In a robot's wrist, this shaft takes the drive from a bevel-type ring and passes it to a spur idler. Axial zero is the joint between the ring's hub and the first bearing; positive is towards the idler.

- Ring hub: −12 to 0, bore 16 mm, pressed on, with a 5 × 5 × 8 mm key. An M5 screw and washer on the shaft's end must clamp the hub and both bearings.
- Angular-contact bearings, 17 × 40 × 12 mm: at 0 to 12 and 22 to 34, with a spacer between. A loose 2.5 mm spacer follows the second.
- Idler: 60 teeth, module 1.25, 20°, face from 37 to 49, centre distance 48.75 mm.
- Nothing may pass +55.

Torque is 11.4 N·m rated and 23 N·m at peak, reversing. Backlash must be small. The room is greased and sealed. Each robot has two: 300 a year.

The centre distance leaves a pinion of 18 teeth with a root diameter of 19.4 mm. A loose pinion on a 17 mm shaft would have 1.2 mm of wall, so teeth and shaft are one piece. Its inner end, at 36.5, is also the shoulder for the spacer.

At peak the tooth force is 23,000 / 11.25 = 2,040 N, and bending about 2,040 / (12 × 1.25 × 0.31) = 440 MPa. That calls for 16MnCr5 with case-hardened teeth. They are 13.5 mm wide and cover the idler's face on both sides.

The shaft is turned, its keyseat milled and the teeth hobbed; after hardening, the tooth flanks and both seats are ground. The 17 mm journal begins at +1, inside the first bearing, and the thinner end stops at −11.5. The end screw therefore clamps hub and bearings, and never the shaft's own step. At the keyseat about 13 mm of round section is left: 16 × 23,000 / (π × 13³) = 53 MPa in torsion.

The model, in build123d:

```python
"""Pinion shaft. Its axis is z, positive towards the idler; the brief's zero, the joint between the ring's hub and the first bearing, lies at z = 22."""

from collections import namedtuple
from math import acos, atan2, cos, dist, pi, radians, sin, tan
from build123d import *

Side = namedtuple("Side", "origin u v out")
Land = namedtuple("Land", "side outline")
Pocket = namedtuple("Pocket", "side outline depth islands", defaults=((),))
Slots = namedtuple("Slots", "side radius angles sweep width depth")  # curved about the side's origin
Bore = namedtuple("Bore", "side spots d depth lead", defaults=(0,))
BackFace = namedtuple("BackFace", "side spots d depth through")
EarSeats = namedtuple("EarSeats", "side spots d depth ways")  # behind a cover's ears; a disc cutter comes in from each of the ways, in degrees
Break = namedtuple("Break", "side runs size")  # a chain of edges, each its start, middle and end, with the metal on their right
Holes = namedtuple("Holes", "side spots d depth kind", defaults=("through",))  # through, blind, dimple, tap, tap through, ream, ream home, ream through
Gear = namedtuple("Gear", "module teeth low high thinning")
CENTRE = [(0, 0)]


def side(way, level):
    axes = [Vector(1, 0, 0), Vector(0, 1, 0), Vector(0, 0, 1)]
    axis = axes.pop("XYZ".index(way[1]))
    return Side(axis * level, *axes, axis if way[0] == "+" else -axis)


def polar(r, angle, at=(0, 0)):
    return at[0] + r * cos(radians(angle)), at[1] + r * sin(radians(angle))


def both(half, middle=0):
    return middle - half, middle + half


def oblong(u0, u1, v0, v1, r):
    return [(u0 + r, v0 + r, r), (u1 - r, v0 + r, r), (u1 - r, v1 - r, r), (u0 + r, v1 - r, r)]


def tip(gear):
    return gear.module * (gear.teeth + 2) / 2


def journal(bearing):
    return round(bearing[0] + 0.01, 2)  # k5


def keyseat(shaft, low, high):
    """Takes a square-ended key that lies from low to high."""
    width, height, above = KEY[shaft]
    outline = [(0, z, width / 2) for z in (low, high)] if width <= 6 else oblong(*both(width / 2), low - 3, high + 3, 3)
    return Pocket(side("+X", shaft / 2 + 0.5), outline, height - above + 0.5)


PITCH = {3: 0.5, 4: 0.7, 5: 0.8, 6: 1.0, 8: 1.25, 10: 1.5, 12: 1.75, 16: 2.0}  # ISO 261
CORE = {3: 2.5, 4: 3.3, 5: 4.2, 6: 5.0, 8: 6.8, 10: 8.5, 12: 10.2, 16: 14.0}
KEY = {9: (3, 3, 1.2), 12: (4, 4, 1.5), 14: (5, 5, 2), 16: (5, 5, 2), 24: (8, 7, 3), 32: (10, 8, 3), 65: (18, 7, 2.2),
       60: (6, 4, 2)}  # smaller than the standard's, for a 5 mm wall: it only backs up a press fit
DRILL_POINT = 140
JIG_POINT = {"dimple": 118, "ream home": 118}  # blind holes made on the drill press
FINE = 0.01
STOCK = 3
EAR_SEAT = 6
POINT_CLEAR = 0.15
WRIST_PINION = Gear(1.25, 18, 58.5, 72, FINE)
GEAR_BEARING = (17, 40, 12)
DRAW = 1  # a journal ends this far short of its stack, so that the nut or hub clamps the bearings and not the shoulder
CARRIER_Y = (22, 56)
HYPOID_KEY, CROSS_JOURNAL_Y = (16, 11.5, 19.5), CARRIER_Y[0] + DRAW
CROSS_SHAFT = ([(HYPOID_KEY[0] + 0.025, 10.5, CROSS_JOURNAL_Y), (journal(GEAR_BEARING), CROSS_JOURNAL_Y, WRIST_PINION.low), (2 * tip(WRIST_PINION), WRIST_PINION.low, WRIST_PINION.high)], [])
CROSS_END = Holes(side("-Z", 10.5), CENTRE, 5, 12, "tap")
CROSS_CUTS = [CROSS_END, keyseat(*HYPOID_KEY)]


def spot(face, at, above=0):
    return face.origin + face.u * at[0] + face.v * at[1] + face.out * above


def seat(face, at=(0, 0), above=0):
    return Plane(spot(face, at, above), x_dir=face.u, z_dir=face.out).location


def band(outline, grow=0):
    """For each circle of an outline: where the band meets it, its middle, and where it leaves."""
    circles = [(u, v, r + grow) for u, v, r in outline]
    normals = [atan2(b[1] - a[1], b[0] - a[0]) - acos((a[2] - b[2]) / dist(a[:2], b[:2])) for a, b in zip(circles, circles[1:] + circles[:1])]
    arcs = []
    for k, (u, v, r) in enumerate(circles):
        turn = (normals[k] - normals[k - 1]) % (2 * pi) - (2 * pi if r < 0 else 0)
        arcs.append([(u + r * cos(normals[k - 1] + turn * t), v + r * sin(normals[k - 1] + turn * t)) for t in (0, 0.5, 1)])
    return arcs


def sketch(face, outline, above=0, grow=0):
    if len(outline) == 1:
        return Face(Wire.make_circle(outline[0][2] + grow, Plane(seat(face, outline[0], above))))
    arcs = [[spot(face, p, above) for p in arc] for arc in band(outline, grow)]
    edges = [edge for arc, after in zip(arcs, arcs[1:] + arcs[:1]) for edge in (Edge.make_three_point_arc(*arc), Edge.make_line(arc[2], after[0]))]
    flat = Face(Wire(edges))
    return flat if flat.normal_at().dot(face.out) > 0 else -flat


def polygon(face, corners, above=0):
    flat = Face(Wire.make_polygon([spot(face, p, above) for p in corners]))
    return flat if flat.normal_at().dot(face.out) > 0 else -flat


def section(corners):
    """A half section (r, z), to be revolved about z."""
    return polygon(side("+Y", 0), corners)


def stair(steps, way, edge=0.5):
    """The line (r, z) of turned steps, their outer corners chamfered unless the step is low or short. way: 1 outside, -1 in a bore."""
    line = []
    for k, (d, low, high) in enumerate(steps):
        for z, other, along in ((low, k - 1, 1), (high, k + 1, -1)):
            rise = way * (d - steps[other][0]) / 2 if 0 <= other < len(steps) else 9
            corner = [(d / 2 - way * edge, z), (d / 2, z + along * edge)][::along]
            line += corner if rise > 1.5 * edge and high - low > 3 * edge else [(d / 2, z)]
    return line


def turned(steps):
    outside, bore = steps
    return section(stair(outside, 1) + (stair(bore, -1)[::-1] or [(0, outside[-1][2]), (0, outside[0][1])]))


def block(xs, ys, zs, mode=Mode.ADD):
    extrude(polygon(side("+Z", zs[0]), [(xs[0], ys[0]), (xs[1], ys[0]), (xs[1], ys[1]), (xs[0], ys[1])]), zs[1] - zs[0], mode=mode)


def spun(face, at, corners):
    """A half section (r, height) revolved about the normal of a face."""
    return seat(face, at) * Solid.revolve(section(corners), 360, Axis.Z)


def drill_size(holes):
    return CORE[holes.d] if "tap" in holes.kind else round(holes.d - 0.2, 1) if "ream" in holes.kind else holes.d


def drill_depth(holes):
    """How deep the drill cuts its full diameter."""
    return holes.depth + {"tap": 2 * PITCH.get(holes.d, 0), "ream": 1}.get(holes.kind, 0.5)


def curved_slot(cut, angle):
    arc = lambda *places: Edge.make_three_point_arc(*(spot(cut.side, at) for at in places))
    ends, walls = both(cut.sweep / 2, angle), both(cut.width / 2, cut.radius)
    return Face(Wire([*(arc(polar(r, ends[0]), polar(r, angle), polar(r, ends[1])) for r in walls),
                      *(arc(polar(walls[0], end), polar(cut.width / 2, end + turn, polar(cut.radius, end)), polar(walls[1], end)) for end, turn in zip(ends, (-90, 90)))]))


def bevel(run, out, size):
    """The wedge that comes off one edge."""
    start, middle, end = run
    path = Edge.make_line(start, end) if (middle - (start + end) / 2).length < 0.02 else Edge.make_three_point_arc(*run)
    air, deep = out.cross(path % 0), size + POINT_CLEAR
    point = start + air * POINT_CLEAR - out * deep
    return Solid.sweep(Face(Wire.make_polygon([point, point + out * 2 * deep, point + (out - air) * 2 * deep])), path)


def cutters(cut):
    """The metal that a machined feature takes away."""
    if isinstance(cut, Break):
        return [bevel(run, cut.side.out, cut.size) for run in cut.runs]
    if isinstance(cut, Land):
        return [Solid.extrude(sketch(cut.side, cut.outline, grow=2), cut.side.out * 4 * STOCK)]
    if isinstance(cut, Pocket):
        room = Solid.extrude(sketch(cut.side, cut.outline), cut.side.out * -cut.depth)
        return [room - [Solid.extrude(sketch(cut.side, island), cut.side.out * -cut.depth) for island in cut.islands] if cut.islands else room]
    if isinstance(cut, Slots):
        inner, outer = both(cut.width / 2, cut.radius)
        if cut.sweep == 360:
            return [spun(cut.side, (0, 0), [(inner, 0), (outer, 0), (outer, -cut.depth), (inner, -cut.depth)])]
        return [Solid.extrude(curved_slot(cut, angle), cut.side.out * -cut.depth) for angle in cut.angles]
    r = cut.d / 2
    if isinstance(cut, EarSeats):
        cut = BackFace(cut.side, [polar(r - EAR_SEAT, angle, at) for at, angle in zip(cut.spots, cut.ways)], cut.d, cut.depth, 0)
    if isinstance(cut, BackFace):
        line = [(0, -cut.depth), (r, -cut.depth), (r, -cut.depth - 4), (0, -cut.depth - 4)]
    elif isinstance(cut, Bore):
        line = [(0, 0), (r + cut.lead, 0), *([(r, -cut.lead)] if cut.lead else []), (r, -cut.depth), (0, -cut.depth)]
    elif "through" in cut.kind:
        line = [(0, 0), (r, 0), (r, -cut.depth), (0, -cut.depth)]
    else:
        core, deep = r if cut.kind == "ream home" else drill_size(cut) / 2, drill_depth(cut)
        line = [(0, 0), (r, 0), *([(r, -cut.depth), (core, -cut.depth)] if core < r else []), (core, -deep), (0, -deep - core / tan(radians(JIG_POINT.get(cut.kind, DRILL_POINT) / 2)))]
    return [spun(cut.side, at, line) for at in cut.spots]


def machine(*cuts):
    """Cuts faces and seats, then holes into the part that is being built."""
    for cut in cuts:
        if not isinstance(cut, Holes):
            add(cutters(cut), mode=Mode.SUBTRACT)
    if holes := [solid for cut in cuts if isinstance(cut, Holes) for solid in cutters(cut)]:
        add(holes, mode=Mode.SUBTRACT)


def teeth(gear):
    """A 20 degree involute gear's outline, with a tooth on +x."""
    m, z, pressure = gear.module, gear.teeth, radians(20)
    base, root, top = m * z / 2 * cos(pressure), m * (z / 2 - 1.25), tip(gear)

    def half(r):
        roll = acos(min(base / r, 1))
        return (pi / 2 - gear.thinning / m) / z + tan(pressure) - pressure - tan(roll) + roll

    def at(r, angle):
        return Vector(r * cos(angle), r * sin(angle), gear.low)

    foot, edges = max(base, root), []
    for middle in (2 * pi * k / z for k in range(z)):
        for hand in (-1, 1):
            edges.append(Edge.make_three_point_arc(*(at(r, middle + hand * half(r)) for r in (foot, (foot + top) / 2, top))))
            if foot > root:
                edges.append(Edge.make_line(at(root, middle + hand * half(foot)), at(foot, middle + hand * half(foot))))
        edges.append(Edge.make_line(at(top, middle - half(top)), at(top, middle + half(top))))
        edges.append(Edge.make_line(at(root, middle + half(foot)), at(root, middle + 2 * pi / z - half(foot))))
    return Face(Wire(edges))


def keyway(shaft, low, high):
    width, _, height = KEY[round(shaft)]
    block((0, round(shaft) / 2 + height + 0.3), both(width / 2), (low, high), Mode.SUBTRACT)


steps = CROSS_SHAFT
cuts = CROSS_CUTS
gear = WRIST_PINION
keyed = False
edge = 0.5

outside, bore = steps
with BuildPart() as piece:
    if gear:
        root = gear.module * (gear.teeth - 2.7)
        revolve(section(stair([(min(d, root), *span) for d, *span in outside], 1, edge) + [(0, outside[-1][2]), (0, outside[0][1])]), Axis.Z)
        extrude(teeth(gear), gear.high - gear.low, dir=(0, 0, 1))
        if bore:
            revolve(section(stair(bore, -1, edge) + [(0, bore[-1][2]), (0, bore[0][1])]), Axis.Z, mode=Mode.SUBTRACT)
    else:
        revolve(turned(steps), Axis.Z)
    if keyed:
        keyway(*bore[-1])
    machine(*cuts)

result = piece.part
```
